- Cylinder and jaw guide of a pneumatic parallel gripper, 6 bar.
- Datum: centre of the gripper's mounting face, z toward the fingers.
- End plate under it, 64 × 42 mm, top at z 4, with a spigot up to z 8 that follows the cylinder's mouth with 0.06 mm play a side; M3 screws at x ±27.5, y −7.5 and 9.
- Piston needs 1,127 mm² and the room from z 8 to 22.5. Its 8 mm rod runs in a bush with a 12 mm shank, 3.8 mm long.
- Two jaws slide along x: T-foot 19.91 wide and 4.91 high, underside at z 27.05, neck 14.5 wide. Outer ends at x 41 closed, 49 open.
- Air from below at x ±19, y −15. M4 mounting screws at x ±26, y ±16.
- 4 mm switches beside the piston.
- Lid on top at z 47.5, 18 × 31 mm, with M2.5 screws at x ±6, y ±12.
- M5 sealing plugs with 9 mm heads close the side air ports in the front, at x ±20, z 12.5.
- Load: 208 N on each finger at z 98, two million times. Coolant.
- Width at most 46 mm, as the mounting plate.
- 400 a year.

One block must seal air and guide jaws, so I mill it from 6061-T6 billet, hard anodise it for wear and polish the cylinder.

The cylinder is an oval of 44 × 30 mm. A round bore of the same area is 38 mm across and would leave 2 mm walls in the 42 mm width. The oval leaves 6 mm a side, enough for 4.2 mm switch slots.

The T-guide is 20 wide and 5 high, with a 15 mm neck. Each finger tips its jaw with 208 × 68 = 14 N m. With the jaw open, about 32 mm of it is still guided, and this presses the shoulders with some 17 MPa at the ends, modest for greased hard anodising.

The upper part is 96 mm long, so an open jaw stands out only 1 mm. Below z 19.5 it is 64 mm long, like the end plate. The cylinder's mouth is 0.35 mm wider a side and closes in a 30° cone past the air port, so the piston's seal goes in uncut.

The model, in build123d:

```python
"""Two-jaw housing."""

from math import cos, radians, sin, tan
from build123d import *

M2_5, M3, M4, M5, M6 = (2.5, 0.45), (3, 0.5), (4, 0.7), (5, 0.8), (6, 1)  # diameter, pitch
CLEAR = {M2_5: 2.9, M3: 3.4, M4: 4.5, M6: 6.6}
LEAD = 0.4
RING_LEAD, RING_CONE = 0.35, 30  # where an O-ring comes out of a thread, groove or port, the bore is this much wider a side and closes in a cone
RING_RAMP = RING_LEAD / tan(radians(RING_CONE))
AIR_D = 2.5
RECESS_H = 1.2
RECESS_D = 15
BUSH_D = 12
END_GAP = 0.3
SLOT_D = 4.2  # C-slots for 4 mm cylinder switches
SIDE_SPOT_D = 9.6
SIDE_TAP = 4.2
LID_TAP = 4.6
STROKE2, WEDGE2 = 8, 45
TRAVEL2 = STROKE2 / tan(radians(WEDGE2))
LONG2, SHORT2, WIDE2, HIGH2, STEP2, BASE2 = 96, 64, 42, 47.5, 19.5, 4
END_BEVEL2, LOW_BEVEL2, TOP_BEVEL2 = 5, 2, 0.8
OVAL, SPIGOT2, RIM2_T = (44, 30), 4, 5.9
CEILING2 = BASE2 + SPIGOT2 + RIM2_T + 2 * END_GAP + TRAVEL2
PORT2_TOP = BASE2 + SPIGOT2 + RECESS_H  # the spigot's wider seat runs on past port A, so that the piston's ring passes the port untouched
FLOOR2, FLANGE2_T, FLANGE2_W, NECK2_W = 27, 5, 20, 15
MOUNTS2, MOUNT2_SEAT, MOUNT_SINK_D = [(x, y) for x in (-26, 26) for y in (-16, 16)], 16, 7.6
CROSS2_D, CROSS2_SINK_D, CROSS2_SINK = 4.2, 8, 7
SIDE_PORTS2, SIDE_SPOT2, SPARE2, FEEDS2 = [(-20, 12.5), (20, 12.5)], 0.5, (11.5, 24.6), [(-19, -15), (19, -15)]
SLOT_X = 3.2
SLOT_Y = 18.7
SLOT_MOUTH = 2.6
END_HOLES2, END_HOLE_D, END_HOLE_DEEP = [(-13.5, 32), (13.5, 32)], 2, 4
UNDER_HOLES2, UNDER_TAP, SPARE_TAP = [(-38, 0), (38, 0)], 4, 3.5  # threads for switch brackets
BASE2_SCREWS = [(x, y) for x in (-27.5, 27.5) for y in (-7.5, 9)]
BASE2_TAP = 6.9
LID2_SCREWS = [(x, y) for x in (-6, 6) for y in (-12, 12)]
LOW = (Align.CENTER, Align.CENTER, Align.MIN)
CUT = Mode.SUBTRACT


def polar(r, angle):
    return r * cos(radians(angle)), r * sin(radians(angle))


def facing(at, normal, x_dir):
    return Location(Plane(at, x_dir=x_dir, z_dir=normal))


def level(z, way=1):
    """A face at height z that looks up (1) or down (-1)."""
    return lambda x, y: facing((x, y, z), (0, 0, way), (1, 0, 0))


def end(y, way):
    """A face at y that looks to the back (1) or the front (-1); places on it are (x, z)."""
    return lambda x, z: facing((x, y, z), (0, way, 0), (1, 0, 0))


def radial(angle, r):
    """A face at radius r that looks outward; places on it are (across, z)."""
    return lambda across, z: Rot(0, 0, angle) * facing((r, across, z), (1, 0, 0), (0, 1, 0))


def places(face, points):
    return [face(*p) for p in points]


def shape(corners, plane=Plane.XY):
    """A polygon; a third number rounds that corner."""
    with BuildSketch(plane) as sketch:
        Polygon(*[c[:2] for c in corners], align=None)
        for c in corners:
            if len(c) > 2 and c[2]:
                fillet(sketch.vertices().sort_by_distance((c[0], c[1], 0))[0], c[2])
    return sketch.sketch


def both_sides(half):
    return [*half, *[(-c[0], *c[1:]) for c in reversed(half)]]


def bevelled(length, width, bevel):
    x, y = length / 2, width / 2
    return both_sides([(x - bevel, -y), (x, bevel - y), (x, y - bevel), (x - bevel, y)])


def spun(profile):
    """A solid of revolution about z from (radius, z) corners."""
    with BuildPart(mode=Mode.PRIVATE) as solid:
        revolve(shape(profile, Plane.XZ), Axis.Z)
    return solid.part


def core(thread):
    return round(thread[0] - thread[1], 2 if thread[0] < 3 else 1)


def drill_depth(thread, depth):
    return depth + 1.5 * thread[1] + 0.05


def cut_at(spots, profile):
    tool = spun(profile)
    with Locations(*spots):
        add(tool, mode=CUT)


def drilled(spots, d, depth, flat=False):
    cut_at(spots, [(0, 0), (0, -depth - (0 if flat else d / 2 * tan(radians(20)))), (d / 2, -depth), (d / 2, 0)])


def tapped(spots, thread, depth, flat=False):
    r, deep = core(thread) / 2, drill_depth(thread, depth)
    cut_at(spots, [(0, 0), (0, -deep - (0 if flat else r * tan(radians(20)))), (r, -deep), (r, -depth), (thread[0] / 2, -depth), (thread[0] / 2, 0)])


def reamed(spots, d, depth, through=False):
    r = d / 2
    floor = [(0, -depth), (r, -depth)] if through else [(0, -depth - 0.5), (r - 0.1, -depth - 0.5), (r - 0.1, -depth), (r, -depth)]
    cut_at(spots, [(0, 0), *floor, (r, -0.3), (r + 0.3, 0)])


def oval(inset=0.0, z=0.0):
    with BuildSketch(Plane.XY.offset(z)) as sketch:
        SlotOverall(OVAL[0] - 2 * inset, OVAL[1] - 2 * inset)
    return sketch.sketch


def guide_mouths(spots, guide):
    """Lead-ins round the ends of a guide; guide: the right half of its outline, (across, z) from the floor up."""
    (x, floor), *steps, (top_x, top) = guide
    sharp = [(x, floor), *steps, (top_x, top + 1)]
    rises = [LEAD if a[0] > b[0] else -LEAD for a, b in zip(steps[::2], steps[1::2]) for _ in "ab"]
    wide = [(x + LEAD, z + rise) for (x, z), rise in zip(sharp, [-LEAD, *rises, 0])]
    funnel = loft([shape(both_sides(sharp), Plane.XY.offset(-LEAD)), shape(both_sides(wide))], ruled=True, mode=Mode.PRIVATE)
    with Locations(*spots):
        add(funnel, mode=CUT)


def top_edges(builder, which=-1):
    return builder.faces().filter_by(Plane.XY).sort_by(Axis.Z)[which].outer_wire().edges()


def side_ports(spots, spot_deep):
    drilled(spots, SIDE_SPOT_D, spot_deep, flat=True)
    tapped([s * Pos(0, 0, -spot_deep) for s in spots], M5, SIDE_TAP, flat=True)


def bush_seat(ceiling, floor):
    reamed([level(ceiling, -1)(0, 0)], BUSH_D, floor - ceiling, through=True)


def port_recesses(centres, floor, ceiling):
    """Crescents that join passage A to the room under the piston, and B to the room above it."""
    with Locations((*centres[0], floor), (*centres[1], ceiling - RECESS_H)):
        Cylinder(RECESS_D / 2, RECESS_H, align=LOW, mode=CUT)


RECESS2_ANGLES = (66, 114)  # from each feed to the middle of its crescent, clear of the screw holes
RECESSES2 = [tuple(Vector(feed) + Vector(polar(RECESS_D / 2, angle)))[:2] for feed, angle in zip(FEEDS2, RECESS2_ANGLES)]
FEED2_TOPS = (SIDE_PORTS2[0][1], CEILING2)
SLOTS2 = [(x * SLOT_X, y * SLOT_Y) for x in (-1, 1) for y in (-1, 1)]
CROSS2 = [(x, STEP2) for x, _ in MOUNTS2[::2]]
GUIDE2 = [(FLANGE2_W / 2, FLOOR2), (FLANGE2_W / 2, FLOOR2 + FLANGE2_T), (NECK2_W / 2, FLOOR2 + FLANGE2_T), (NECK2_W / 2, HIGH2)]
ENDS2 = [radial(angle, LONG2 / 2) for angle in (0, 180)]

under, over, front = level(BASE2, -1), level(HIGH2), end(-WIDE2 / 2, -1)
with BuildPart() as housing:
    extrude(shape(bevelled(SHORT2, WIDE2, LOW_BEVEL2), Plane.XY.offset(BASE2)), STEP2 - BASE2, dir=(0, 0, 1))
    extrude(shape(bevelled(LONG2, WIDE2, END_BEVEL2), Plane.XY.offset(STEP2)), HIGH2 - STEP2, dir=(0, 0, 1))
    chamfer(top_edges(housing), TOP_BEVEL2)
    extrude(shape(both_sides(GUIDE2), Plane.YZ), LONG2 / 2, both=True, mode=CUT)  # T-guide
    guide_mouths([face(0, 0) for face in ENDS2], GUIDE2)
    drilled([spot for face in ENDS2 for spot in places(face, END_HOLES2)], END_HOLE_D, END_HOLE_DEEP)
    extrude(oval(0, BASE2), CEILING2 - BASE2, mode=CUT)
    extrude(oval(-RING_LEAD, BASE2), PORT2_TOP - BASE2, mode=CUT)
    extrude(oval(-RING_LEAD, PORT2_TOP), RING_RAMP, taper=RING_CONE, mode=CUT)
    chamfer(housing.faces().sort_by(Axis.Z)[0].inner_wires()[0].edges(), LEAD)
    bush_seat(CEILING2, FLOOR2)
    port_recesses(RECESSES2, BASE2 + SPIGOT2, CEILING2)
    for feed, top in zip(FEEDS2, FEED2_TOPS):
        drilled([under(*feed)], AIR_D, top - BASE2)
    side_ports(places(front, SIDE_PORTS2), SIDE_SPOT2)
    tapped([front(*SPARE2)], M5, SPARE_TAP, flat=True)
    drilled(places(over, MOUNTS2), MOUNT_SINK_D, HIGH2 - MOUNT2_SEAT, flat=True)
    drilled(places(under, MOUNTS2), CLEAR[M4], MOUNT2_SEAT)
    drilled(places(front, CROSS2), CROSS2_D, WIDE2)
    drilled(places(front, CROSS2) + places(end(WIDE2 / 2, 1), CROSS2), CROSS2_SINK_D, CROSS2_SINK, flat=True)
    drilled(places(over, SLOTS2), SLOT_D, HIGH2)
    with Locations(*[(x, y * (1 + SLOT_D / 2 / SLOT_Y), 0) for x, y in SLOTS2]):
        Box(SLOT_MOUTH, SLOT_D, HIGH2, align=LOW, mode=CUT)
    tapped(places(under, BASE2_SCREWS), M3, BASE2_TAP)
    tapped(places(level(STEP2, -1), UNDER_HOLES2), M3, UNDER_TAP)
    tapped(places(over, LID2_SCREWS), M2_5, LID_TAP)

result = housing.part
```
